- Closes a transceiver housing's label side and shields the board. Lengths run back from the cage's stop face, heights up from the opposite face.
- Outer face at 8.5, 18.35 wide, up to 48.2; free behind. Label: 29.4 x 16.4 x 0.1.
- Host connector: ahead of 2.9, only up to 15 wide, above 7.75, to 3.8 past the stop.
- Base: seam at 5.25, at 6.25 behind 47, at 7.5 behind 66.4. Inside 13.8 wide from 28 to 46 and 11.0 behind 48, at 7.5 high, drafted 2.5°. Sides rebated 0.925 deep, down to 4.65, from 4.8 to 25.9. Nose hooks slope underneath from 7.7 at 5.8 to 6.7 at 4.8. M1.6 countersunk screws at 50, 7.2 off centre.
- Board to clamp: 16.4 x 1.0, top at 6.25, edge 2.5 past the stop face. Heat pad 6 x 9 x 1.5 at 22.5.
- Latch arms: top at 6.75; ears 1.6 x 1.0 x 0.4, front at 51.2; stop them after 2.5, 45 N each. Hooks 1.2 long, front at 56, top at 6.95, reach in to 6.85 off centre. Tangs 2.4 x 0.8 x 0.4 on the arms' top, front at 31.4, 7.9 off centre.
- Cable flange: 7.8 x 5.6 x 1.4, rear at 64.3, 4.25 high. Spigot 4.4 across. Boot 6.6 across, its flange 7.8 across and 1.2 thick, front at 65.4.
- 100,000 a year, 0 to 70 °C.

The cover has to shield, clamp, stop the latch and carry heat, so it is a zinc die casting, plated with copper and nickel, with a roof of 0.8 mm, or 0.65 mm under the label.

Its nose ends 3.1 mm before the stop face. Only a tongue, 13.8 mm wide and 0.65 mm thick, goes on to 3.2 mm past it, and so covers the card's edge by 0.7 mm. Toes go under the base's hooks, which leaves just two screws, behind the cage.

Four dabs of low-volatile silicone adhesive, 8 and 17 mm back and 7.9 mm off centre, hold the board down on its ledges once cured. The room above the board ends at 6.45 mm, and each dab, laid 0.4 mm high, is pressed into the 0.1 to 0.3 mm left above a board of 1.1 to 0.9 mm, the usual 10%. Crush pips on the cover would not do. Ending at 6.25 mm, level with the board's top, they would only touch a 1.0 mm board, and leave one of 0.9 mm loose by 0.1 mm. Nor would a 1.1 mm board crush them safely, or any board crush longer ones: a zinc pip 0.5 mm across yields only at about 80 N, and four would put some 130 N on each of the base's hooks. That bends the hook's neck, 1.7 x 0.925 mm, with about 400 MPa, where zinc breaks at about 280. A pedestal leaves 1.2 mm for the 1.5 mm heat pad, a squeeze of a fifth.

Slots 4.1 mm long stop the 1.6 mm ears after 2.5 mm both ways. At 45 N an ear bears with about 190 MPa, the highest stress here. Two deep ribs reach down between the base's walls and take side pulls off the screws. A shallow recess keeps the label below the sliding face.

The model, in FreeCAD:

```python
"""Cover shell."""

import math

import FreeCAD as App
import Part
from FreeCAD import Vector

WIDTH, HEIGHT, LENGTH = 18.35, 8.5, 72
SIDE, AXIS = WIDTH / 2, HEIGHT / 2
TIP = 4.2
LATCH = -29.6
REAR = TIP - LENGTH
WALL_END = -3.1  # the host's connector begins at -2.9
CARD_W = 16.4
CARD_T = 1
CARD_EDGE = 2.5
CARD_BACK, CARD_CORNER = HEIGHT - 2.25, 0.4
WALL, EDGE_R, FIT, PLAY, CLEAR = 0.8, 0.3, 0.05, 0.1, 0.15
DRAFT = 2.5
SEAM = CARD_BACK - CARD_T
TONGUE_W, TONGUE_T, TONGUE_END = 13.8, 0.65, 3.2  # it passes under the host's QSFP connector, SFF-8436
HEAD_TOP, HEAD_FOOT, HEAD_FRONT, HEAD_CHAMFER = HEIGHT + 1.5, -54, -56, 1.3
DECK_X, DECK = -47, 6.25  # behind the latch pockets the seam steps up to carry screws and springs
POST_X, POST = -66.4, 7.5
CATCH_X = -5.8
CATCH_LIP = 7.7
CATCH_REACH = 1
CATCH_T = SIDE - CARD_W / 2 - FIT  # the two catches centre the card
SKIRT = SEAM - 0.6  # beside the board the cover laps outside the base, down to here
CLAMP_X, CLAMP_HALF, CARD_HALF, POCKET_HALF = -61.8, 5.5, 7.6, 6.9
ROOM = [(WALL_END - 1, CARD_HALF), (-23.6, CARD_HALF), (-24.6, POCKET_HALF)]
LAP_X, LAP_T, RIB_X, RIB_T, RIB_FOOT = -28.3, 0.85, -37, 1.5, 2  # behind the board it laps inside, and deepens to ribs
TUCK = 1.3
RIB_BEND = DECK_X + TUCK - 0.5  # the ribs bend outward far enough ahead of the bosses to be tucked
LEAD_OFF_L, LEAD_OFF = 0.7, 0.4  # the cage's flap, once lifted so near the side, rides over the latch shoulder
LABEL_X = -26.2
LABEL_L = 29.4
LABEL_W = 16.4
LABEL_R = 0.8
LABEL_SINK = 0.15
SCREW_X, SCREW_Y = -50, 7.2
SCREW_HEAD = 3
SINK_D, SINK_DEPTH, CLEAR_D = 3.2, 0.3, 1.8
STRIP = 0.4
STROKE = 2.5
ARM_H = 5
GROOVE_Y = SIDE - STRIP - PLAY
ARM_LOW, ARM_TOP = AXIS - ARM_H / 2, AXIS + ARM_H / 2
VALLEY_X, VALLEY, RAMP_X, RAMP_L = -36.5, 1.1, LATCH + PLAY, 2.6
CURL_L = 1
FINGER_END = RAMP_X + RAMP_L + CURL_L
TANG_X, TANG_L, TANG_H = -31.4, 2.4, 0.8  # it runs behind a lip of the cover, which keeps the arm in its groove
BRIDGE_X = -60.8
FEED_IN = BRIDGE_X - REAR + 3 * PLAY  # the slider is lowered behind the base and pushed in so far
EAR_X, EAR_L, EAR_H = -51.2, 1.6, 1
HOOK_X = -56
HOOK_W = 1.2
SPRING_Y = 7.05
FLANGE_X, FLANGE_T, FLANGE_W, FLANGE_H = -64.3, 1.4, 7.8, 5.6  # anchor
SPIGOT_D = 4.4
CRUSH_W, CRUSH = 0.5, 0.04  # ribs in the shells' saddles clamp and earth the anchor
BOOT_D = 6.6
BOOT_X, BOOT_FLANGE_D, BOOT_FLANGE_T = -65.4, 7.8, 1.2
CARD_END, TAPER_L, TAPER_W = -27.5, 5, 2.6  # the board narrows between the latch pockets
THERMAL_X = -22.5
THERMAL_L = 6
THERMAL_W = 9
THERMAL_R = 0.8
THERMAL_GAP = 1.2


def box(x0, x1, y0, y1, z0, z1):
    """A box between limits."""
    return Part.makeBox(x1 - x0, y1 - y0, z1 - z0, Vector(x0, y0, z0))


def prism(points, direction):
    """A closed outline, extruded."""
    return Part.Face(Part.makePolygon([*points, points[0]])).extrude(direction)


def plate(x, length, width, z0, z1, radius):
    """A flat box centred on x, its upright edges rounded."""
    flat = box(x - length / 2, x + length / 2, -width / 2, width / 2, z0, z1)
    upright = [e for e in flat.Edges if abs(e.tangentAt(e.FirstParameter).z) > 0.999]
    return flat.makeFillet(radius, upright)


def mirrored(half):
    return [*half, *((u, -v) for u, v in reversed(half))]


def room(half, z0, z1, radius=0.9, floor_radius=0.4):
    """A cored room: its half outline at z0, drafted toward its floor at z1."""
    inset = abs(z1 - z0) * math.tan(math.radians(DRAFT))
    points = [Vector(x, y, 0) for x, y in mirrored(half)]
    normals = [(b - a).cross(Vector(0, 0, 1)).normalize() for a, b in zip(points, points[1:] + points[:1])]
    corners, faces = [], []
    for i, point in enumerate(points):
        before, after = normals[i - 1], normals[i]
        axis = before.cross(after)
        bend = math.copysign(radius, axis.z)  # negative in a re-entrant corner
        centre = point - (before + after) * (bend / (1 + before.dot(after)))
        middle = (before + after).normalize()
        low, high = [
            [centre + normal * r + Vector(0, 0, z) for normal in (before, middle, after)]
            for z, r in ((z0, bend), (z1, bend - inset))
        ]
        corners.append((low, high))
        faces.append(Part.makeLine(low[0], high[0]).revolve(centre, axis, math.degrees(before.getAngle(after))))
    sides = list(zip(corners, corners[1:] + corners[:1]))
    for (low, high), (next_low, next_high) in sides:
        faces.append(Part.Face(Part.makePolygon([low[2], next_low[0], next_high[0], high[2], low[2]])))
    for level in (0, 1):
        edges = []
        for corner, following in sides:
            edges.append(Part.Arc(*corner[level]).toShape())
            edges.append(Part.makeLine(corner[level][2], following[level][0]))
        faces.append(Part.Face(Part.Wire(edges)))
    core = Part.makeSolid(Part.makeShell(faces))
    if floor_radius:
        core = core.makeFillet(floor_radius, [e for e in core.Edges if all(abs(v.Z - z1) < 1e-5 for v in e.Vertexes)])
    return core


def head_room(half, z0, z1):
    """Cores the head out."""
    return room([(HEAD_FRONT, half), (CLAMP_X + WALL, half)], z0, z1)


def seam(gap=0, lift=0):
    """The line where the shells meet, from the nose back to the rear posts, over which the cover stays clear."""
    return [(WALL_END, SEAM), (DECK_X + gap, SEAM), (DECK_X + gap, DECK), (POST_X + gap, DECK), (POST_X + gap, POST + lift)]


def catch(gap):
    """The undercut back of the base's nose catch, from the seam up. Its slope bears on the cover's toe with no gap."""
    x, lip = CATCH_X - gap, CATCH_LIP + gap
    return [(x + CATCH_REACH, SEAM), (x + CATCH_REACH, lip - CATCH_REACH), (x, lip)]


def card_plan(gap=0):
    """Half the board's outline, without its notches."""
    half = CARD_W / 2 + gap
    return [(CARD_EDGE, half - CARD_CORNER), (CARD_EDGE - CARD_CORNER, half), (CARD_END + TAPER_L - gap, half), (CARD_END - gap, half - TAPER_W)]


def latch_ways():
    """What both shells leave free on one side: the arm's groove and the latch pocket."""
    pocket_x = VALLEY_X - FEED_IN - 0.5
    outline = [(REAR, -SIDE), (LATCH + LEAD_OFF_L, -SIDE), (LATCH, LEAD_OFF - SIDE), (LATCH, VALLEY - GROOVE_Y),
               (pocket_x, VALLEY - GROOVE_Y), (pocket_x, -GROOVE_Y), (REAR, -GROOVE_Y)]
    return prism([Vector(x, y, ARM_LOW - PLAY) for x, y in outline], Vector(0, 0, ARM_H + 2 * PLAY))


def cable_seat():
    """The half of the seat above the axis: a slot for each flange between saddles; the rear one squeezes the boot."""
    flanges = (FLANGE_X, FLANGE_T, FLANGE_W, FLANGE_H), (BOOT_X - BOOT_FLANGE_T, BOOT_FLANGE_T, BOOT_FLANGE_D, BOOT_FLANGE_D)
    corner = 0.6
    slots = []
    for back, thick, wide, high in flanges:
        half = wide / 2 + corner
        slots.append(room([(back + thick + CLEAR, half), (back - CLEAR, half)], AXIS, AXIS + high / 2 + EDGE_R, corner, EDGE_R))
    seat = slots[0].fuse(slots[1])
    for x0, x1, d in ((REAR, BOOT_X - corner, BOOT_D - 2 * PLAY), (BOOT_X - corner, CLAMP_X + corner, SPIGOT_D + 2 * FIT)):
        saddle = Part.makeCylinder(d / 2, x1 - x0)
        saddle.Placement = App.Placement(Vector(x0, 0, AXIS), App.Rotation(Vector(0, 1, 0), 90))
        seat = seat.fuse(saddle)
    crush_z = AXIS + SPIGOT_D / 2 - CRUSH
    for x0, x1 in ((BOOT_X + CLEAR, FLANGE_X - CLEAR), (FLANGE_X + FLANGE_T + CLEAR, CLAMP_X - CLEAR)):
        seat = seat.cut(box(x0, x1, -CRUSH_W / 2, CRUSH_W / 2, crush_z, crush_z + CLEAR))
    return seat


def cover_lap():
    """What the cover sinks into the base: a lap along the latch pockets, ribs that carry a side pull past the screws, and the cable's block."""
    wide, narrow, block = POCKET_HALF - PLAY, CLAMP_HALF - PLAY, AXIS + FIT
    lap = room([(LAP_X, wide), (RIB_BEND + 2, wide), (RIB_BEND, narrow), (REAR, narrow)], POST + FIT, RIB_FOOT, EDGE_R, floor_radius=0)
    profile = [(LAP_X, HEIGHT), (LAP_X, block), (RIB_X, block), (DECK_X, RIB_FOOT), (HEAD_FRONT, RIB_FOOT), (CLAMP_X + 1.2, block),
               (REAR, block), (REAR, HEIGHT)]
    return lap.common(prism([Vector(x, -SIDE, z) for x, z in profile], Vector(0, WIDTH, 0)))


roof, under = HEIGHT - WALL, HEIGHT - TONGUE_T
profile = [(REAR, POST + FIT), *seam(CLEAR, FIT)[::-1], (WALL_END, under), (TONGUE_END, under), (TONGUE_END, HEIGHT),
           (HEAD_FOOT, HEIGHT), (HEAD_FRONT, HEAD_TOP), (REAR + HEAD_CHAMFER, HEAD_TOP), (REAR, HEAD_TOP - HEAD_CHAMFER)]
cover = prism([Vector(x, 0, z) for x, z in profile], Vector(0, -SIDE, 0))
top_edges = [
    e for e in cover.Edges
    if abs(e.tangentAt(e.FirstParameter).x) > 0.999 and e.CenterOfMass.y < PLAY - SIDE and e.CenterOfMass.z > HEIGHT - PLAY
]
cover = cover.makeFillet(EDGE_R, top_edges)
# The tongue shields the card's edge; beside it the cover ends at the nose wall, clear of the host's connector
cover = cover.cut(box(WALL_END, TONGUE_END, -SIDE, -TONGUE_W / 2, 0, HEIGHT))
# Skirt in the base's rebate, with a bevel along the seam; its front end is eased for swinging shut
toe = CATCH_X + CATCH_REACH - PLAY
skirt = [(FINGER_END + 4 * PLAY, SEAM), (FINGER_END + 4 * PLAY, SKIRT), (CATCH_X, SKIRT), (toe, SKIRT + PLAY), (toe, SEAM)]
cover = cover.fuse(prism([Vector(x, -SIDE, z) for x, z in skirt], Vector(0, CATCH_T - PLAY, 0)))
bevel = [(-SIDE, SKIRT), (EDGE_R - SIDE, SKIRT), (-SIDE, SKIRT + EDGE_R)]
cover = cover.cut(prism([Vector(FINGER_END, y, z) for y, z in bevel], Vector(toe - FINGER_END, 0, 0)))
# Toe under the base's catch
undercut = [*catch(PLAY), (CATCH_X - PLAY, HEIGHT), (TIP, HEIGHT), (TIP, SEAM)]
cover = cover.cut(prism([Vector(x, -SIDE, z) for x, z in undercut], Vector(0, CATCH_T + PLAY, 0)))
cover = cover.cut(latch_ways())
# The ear's slot ends the slider's stroke both ways; the hook runs behind it
cover = cover.cut(box(EAR_X - EAR_L - STROKE, EAR_X, -SIDE, -GROOVE_Y, ARM_TOP, ARM_TOP + EAR_H + PLAY))
cover = cover.cut(
    box(HOOK_X - HOOK_W - STROKE - 2 * PLAY, HOOK_X + 2 * PLAY, -SIDE, STRIP - SPRING_Y, DECK, ARM_TOP + STRIP / 2 + PLAY)
)
# The tang's slot, with a lead-in on its lip
inner, outer, mouth = VALLEY - GROOVE_Y, VALLEY - SIDE - PLAY, ARM_TOP + PLAY
slot = [(inner, mouth), (inner, mouth + TANG_H), (outer, mouth + TANG_H), (outer, mouth + EDGE_R), (outer - EDGE_R, mouth)]
cover = cover.cut(prism([Vector(TANG_X + 3 * PLAY, y, z) for y, z in slot], Vector(-TANG_L - STROKE - 6 * PLAY, 0, 0)))
cover = cover.fuse(cover.mirror(Vector(0, 0, 0), Vector(0, 1, 0))).removeSplitter()
# Lap, ribs and block, and the rooms between them
cover = cover.fuse(cover_lap())
cover = cover.cut(room([*ROOM, (LAP_X, POCKET_HALF)], SEAM, roof))
cover = cover.cut(
    room([(LAP_X + 2, POCKET_HALF - LAP_T), (RIB_BEND + 3.5, POCKET_HALF - LAP_T), (RIB_BEND + 0.5, CLAMP_HALF - RIB_T),
          (CLAMP_X, CLAMP_HALF - RIB_T)], RIB_FOOT, roof)
)
cover = cover.cut(head_room(CLAMP_HALF - RIB_T - WALL, roof, HEAD_TOP - WALL))
cover = cover.cut(cable_seat())
# Room for the thickest board, and above it for the adhesive that holds it on the base's ledges; the nose wall clears its tracks
cover = cover.cut(prism([Vector(x, y, SEAM) for x, y in mirrored(card_plan(CLEAR))], Vector(0, 0, CARD_T + 2 * PLAY)))
# Pedestal on the thermal pad
cover = cover.fuse(plate(THERMAL_X, THERMAL_L + 1, THERMAL_W + 1, CARD_BACK + THERMAL_GAP, roof, THERMAL_R))
# Label recess and sunk screw seats
cover = cover.cut(plate(LABEL_X, LABEL_L + 4 * PLAY, LABEL_W + 4 * PLAY, HEIGHT - LABEL_SINK, HEIGHT, LABEL_R + 2 * PLAY))
down = Vector(0, 0, -1)
for y in (-SCREW_Y, SCREW_Y):
    seat = Vector(SCREW_X, y, HEIGHT - SINK_DEPTH)
    cover = cover.cut(Part.makeCylinder(SINK_D / 2, SINK_DEPTH, seat))
    cover = cover.cut(Part.makeCylinder(CLEAR_D / 2, HEIGHT - DECK, seat, down))
    cover = cover.cut(Part.makeCone(SCREW_HEAD / 2, 0, SCREW_HEAD / 2, seat, down))

result = cover.removeSplitter()
Part.show(result)
```
